- Lower jaw that holds the adjustable end of a slide's drive belt.
- It is drawn up against a pad, 18 mm long and 26 mm wide, whose underside is the datum. The pad has a lengthwise channel 16 mm wide and 2.3 mm deep for the belt.
- Two M3 screws come down through the pad, midway along it and 10.5 mm to either side. They reach 4.3 mm below the datum.
- For threading the belt, the jaw hangs 1.8 mm low and must stay on its screws.
- The belt has round teeth at 3 mm pitch, facing down, 1.15 mm deep and 15 mm wide. Its pull is 103 N at most.
- Rubber stops pass 5.8 mm below the datum.
- 800 a year, for dry indoor use.

A smooth jaw would rely on friction, so this one meshes with the belt. Six ribs at 3 mm pitch share 103 N, about 17 N a tooth. Each is 1 mm wide, 1.3 mm high and as wide as the belt, 15 mm, so it enters the pad's channel with 0.5 mm to spare on each side.

The plate matches the pad at 18 × 26 mm. It is 4.7 mm thick, which leaves 1.1 mm above the rubber stops. Both M3 threads go right through. The screws hold by 4.3 mm when tight and still by 2.5 mm, five turns, when the jaw hangs low.

It is milled from 6061-T6: ribs and threads from above, then turned over and faced. At this number a die or mould for the ribs wouldn't pay.

The part in CadQuery (millimetres):

```python
"""Sliding clamp. Its underside lies on z = 0; the pad's underside, the brief's datum, is at z = 4.7."""

import cadquery as cq

M3 = 3
BLOCK_R = 1
PITCH = 3
BELT_W = 15
GROOVE_W, GROOVE_DEEP = 2, 1.3
SLIDING_SCREWS = [(0, -10.5), (0, 10.5)]
SLIDING_RIBS = 6
CLAMP_W = 26
CLAMP_T = 6


def belt_ribs(count):
    """On top of a clamp; they stand between the belt's teeth (HTD 3M)."""
    return (
        cq.Workplane("XY")
        .workplane(offset=CLAMP_T - GROOVE_DEEP)
        .rarray(PITCH, 1, count, 1)
        .rect(PITCH - GROOVE_W, BELT_W)
        .extrude(GROOVE_DEEP)
    )


clamp = (
    cq.Workplane("XY")
    .rect(SLIDING_RIBS * PITCH, CLAMP_W)
    .extrude(CLAMP_T - GROOVE_DEEP)
    .edges("|Z")
    .fillet(BLOCK_R)
    .union(belt_ribs(SLIDING_RIBS))
)
screw_holes = cq.Workplane("XY").pushPoints(SLIDING_SCREWS).circle(M3 / 2).extrude(CLAMP_T)

result = clamp.cut(screw_holes)
```
